One removable panel should carry a tracked robot's power electronics, so that they are wired on the bench and lowered in. Origin at its centre, x across, y rearward.

Supports, M6: (±236, ±86), (0, ±86), (±120, 6).

Units, each with two M4 screws, as centre and screw offset:
- motor drivers (±100, 54), x ±72
- fuse block (53, -20) and minus block (53, -65), x ±55
- contactor (156, -48), y ±34
- main fuse (207, -50), y ±41
- regulator (208, 44) and small fuses (-42, -50), y ±35

The control board, centred at (-150, -48), stands on four M3 pillars at ±70, ±40; their press-in shanks need 4.2 mm holes. A radio receiver is stuck on at (-215, 45).

The hull opening is 524 x 243. The units weigh under 2 kg together; the drivers shed heat into the panel. Track lugs shake it at 23 Hz. The hull is dry. 200 a year.

The panel is a carrier and a heat spreader. Aluminium 5052, 2 mm thick, does both, and it is left bare because a coat under the drivers would hold heat back.

At 500 x 200 it passes the opening with 12 mm to spare at each side and 43 in length. The corners are rounded by 8 mm.

With the eight supports no large area hangs free. I estimate a natural frequency of about 70 Hz, three times that of the lugs; this is to be tested.

All fastenings stay in the panel. Sixteen 5.4 mm holes take M4 clinch nuts for the units, and four 4.2 mm holes take the board's pillars. Nobody has to hold a nut underneath, and the panel lifts out complete by eight screws.

The support holes are 7 mm for M6, which allows for supports that have moved a little in welding. Everything is flat and cut by laser in one go, so the hole pattern is as accurate as the machine.

The part in build123d (millimetres):

```python
"""Electronics plate."""

from build123d import *

CLINCH = {4: (5.4, 7.9, 2), 6: (8.7, 11, 4)}  # shank, body, height
WIDE_M6 = 7
GEARBOX_X = 208
GEARBOX_AXIS = 108
MOTOR_X = GEARBOX_X - GEARBOX_AXIS
PLATE = (500, 200)
PLATE_T = 2
PLATE_POST_AT = (236, 86)
PLATE_MID_POST = (120, 6)  # with eight posts the plate rings far above the tread's 23 Hz
PLATE_POSTS = [(a * PLATE_POST_AT[0], b * PLATE_POST_AT[1]) for a in (-1, 0, 1) for b in (-1, 1)] + [(s * PLATE_MID_POST[0], PLATE_MID_POST[1]) for s in (-1, 1)]
UNITS = {  # piece, its place on the plate, its screws
    "right driver": ("Motor driver", (-MOTOR_X, 54), (72, 0)),
    "left driver": ("Motor driver", (MOTOR_X, 54), (72, 0)),
    "plus": ("Branch fuses", (53, -20), (55, 0)),
    "minus": ("Distribution block", (53, -65), (55, 0)),
    "contactor": ("Contactor", (156, -48), (0, 34)),
    "fuse": ("Main fuse", (207, -50), (0, 41)),
    "shunt": ("Shunt regulator", (208, 44), (0, 35)),
    "fuses": ("Control fuses", (-42, -50), (0, 35)),
}
BOARD_AT = (-150, -48)
BOARD_HOLES = (70, 40)
STANDOFF = (4.2, 10)
BOARD_SCREWS = [(a * BOARD_HOLES[0], b * BOARD_HOLES[1]) for a in (-1, 1) for b in (-1, 1)]


def screws_of(unit):
    _, (x, y), (dx, dy) = UNITS[unit]
    return [(x + s * dx, y + s * dy) for s in (-1, 1)]


STANDOFFS = [(BOARD_AT[0] + x, BOARD_AT[1] + y) for x, y in BOARD_SCREWS]

with BuildPart() as part:
    with BuildSketch():
        RectangleRounded(*PLATE, 8)
        for places, d in ((PLATE_POSTS, WIDE_M6), (STANDOFFS, STANDOFF[0]), ([at for unit in UNITS for at in screws_of(unit)], CLINCH[4][0])):
            with Locations(*places):
                Circle(d / 2, mode=Mode.SUBTRACT)
    extrude(amount=PLATE_T)

result = part.part
```
